Take the top face of a bell-shaped gear's hub as zero. This pinion is fixed in that hub, which is 6.6 mm across and offers 2.4 mm of depth, and it carries the hub's torque, about 0.4 N·m at stall, to a wheel beside it. The wheel has 46 teeth of 0.3 mm module, 20° pressure angle and -0.5 profile shift. It lies 0.2 to 3.5 mm above zero at 8.7 mm centres. The pinion also steadies the upper end of the assembly in a bronze bush of 2.53 mm bore that runs from 3.7 to 6.5 mm and takes roughly 150 N sideways. Speed reaches 849 rpm in grease. One goes into each servo, 1,500 a year.

The centres of 8.7 mm and the wheel's 46 teeth leave 12 for the pinion. A profile shift of +0.5 strengthens such small teeth and balances the wheel's -0.5.

Pinion and journal are one piece of 16MnCr5, because a separate pin through a 3.15 mm root circle would leave almost no wall. It is turned, hobbed and case-hardened. Journal and stub are then ground in one holding, so the hub runs true to the bush.

Below zero the teeth continue for 2.4 mm with their tips ground to 3.9 mm. They key the pinion in the hub: the tips centre it and the flanks drive. The hub's toothed hole is 0.015 mm smaller across the tips, but hardening moves it by more than that, so the pinion is pressed home with anaerobic retaining compound. The journal is 2.5 mm across and 2.8 mm long, with 0.03 mm of play in the bush. The side load bends it where it leaves the teeth, so that corner has a 0.2 mm fillet. The toothed part ends at 3.6 mm, 0.1 mm short of the bush.

CAD program (OpenSCAD, mm):

```openscad
// Second pinion, journal up. The hub's top face, zero in the brief, is at Z = 5.8 here.

$fn = 96;
eps = 0.01;
ARC_STEPS = 8;

// PINION_2
MODULE = 0.3;
TEETH = 12;
SHIFT = 0.5;
TIP_D = 4.45;
PRESSURE_ANGLE = 20;

BACKLASH = 0.025;  // off each gear's teeth: 0.05 a mesh takes up what hardening moves, and is half a degree at the output
GEAR_ROOM_Z = 9.8;
END_PLAY = 0.1;
ROOT_PLAY = 0.05;
LEAD_IN = 0.2;
// the pin on which the wheel beside runs: the journal shares its diameter and the height of its top
PIN_D = 2.5;
PIN_L = 19.8;
PIN_Z = -7.6;
JOURNAL_TOP_Z = PIN_Z + PIN_L;  // of the second pinion
JOURNAL_FILLET = 0.2;
BUSH_FLANGE_T = 0.3;
THRUST_Z = GEAR_ROOM_Z - BUSH_FLANGE_T - END_PLAY;
PINION_2_Z = [3.4, THRUST_Z];
STUB_2_D = 3.9;
BELL_TOP_Z = 5.8;

ROOT_D = MODULE * (TEETH - 2.5 + 2 * SHIFT);

function polar(r, angle) = r * [cos(angle), sin(angle)];

// Points of the arc from a through b to c, without c itself.
function arc(a, b, c) =
    let (
        half_sweep = atan2(cross(b - a, c - b), (b - a) * (c - b)),
        chord = c - a,
        centre = (a + c) / 2 + [-chord.y, chord.x] / (2 * tan(half_sweep)),
        arm = a - centre
    )
    [for (i = [0 : ARC_STEPS - 1])
        let (t = 2 * half_sweep * i / ARC_STEPS)
        centre + [arm.x * cos(t) - arm.y * sin(t), arm.x * sin(t) + arm.y * cos(t)]];

// Point of a tooth's flank at radius r; side is -1 or 1.
function flank(r, tooth, side) =
    let (
        base = MODULE * TEETH / 2 * cos(PRESSURE_ANGLE),
        roll = acos(min(base / r, 1)),
        half = ((PI / 2 + 2 * SHIFT * tan(PRESSURE_ANGLE) - BACKLASH / MODULE) / TEETH
                + tan(PRESSURE_ANGLE) - tan(roll)) * 180 / PI
               - PRESSURE_ANGLE + roll
    )
    polar(r, 360 * tooth / TEETH + side * half);

// Involute teeth with round roots, the first on +X.
module tooth_outline() {
    root = ROOT_D / 2;
    foot = ROOT_D / 2 + 0.45 * MODULE;
    tip = TIP_D / 2;
    middle = (foot + tip) / 2;

    polygon([for (k = [0 : TEETH - 1]) each concat(
        arc(flank(foot, k, -1), flank(middle, k, -1), flank(tip, k, -1)),
        arc(flank(tip, k, -1), polar(tip, 360 * k / TEETH), flank(tip, k, 1)),
        arc(flank(tip, k, 1), flank(middle, k, 1), flank(foot, k, 1)),
        arc(flank(foot, k, 1), polar(root, 360 * (k + 0.5) / TEETH), flank(foot, k + 1, -1))
    )]);
}

// Both ends run down to the root circle: they lead the teeth in, and leave plain thrust faces.
module pinion_blank() {
    start = PINION_2_Z[0];
    end = PINION_2_Z[1];
    face = ROOT_D - ROOT_PLAY;

    rotate_extrude()
        polygon([
            [0, start],
            [face / 2, start],
            [STUB_2_D / 2, start + (STUB_2_D - face) / 2],
            [STUB_2_D / 2, BELL_TOP_Z],
            [TIP_D / 2, BELL_TOP_Z],
            [TIP_D / 2, end - LEAD_IN],
            [face / 2, end],
            [0, end]
        ]);
}

module toothed_blank() {
    intersection() {
        pinion_blank();
        translate([0, 0, PINION_2_Z[0] - eps])
            linear_extrude(PINION_2_Z[1] - PINION_2_Z[0] + 2 * eps)
                tooth_outline();
    }
}

module journal() {
    r = PIN_D / 2;
    fillet_centre = [r + JOURNAL_FILLET, THRUST_Z + JOURNAL_FILLET];

    rotate_extrude()
        polygon(concat(
            [[0, THRUST_Z - eps], [r + JOURNAL_FILLET, THRUST_Z - eps]],
            [for (i = [0 : 12]) fillet_centre + polar(JOURNAL_FILLET, 270 - 90 * i / 12)],
            [[r, JOURNAL_TOP_Z - LEAD_IN], [r - LEAD_IN, JOURNAL_TOP_Z], [0, JOURNAL_TOP_Z]]
        ));
}

union() {
    toothed_blank();
    journal();
}
```
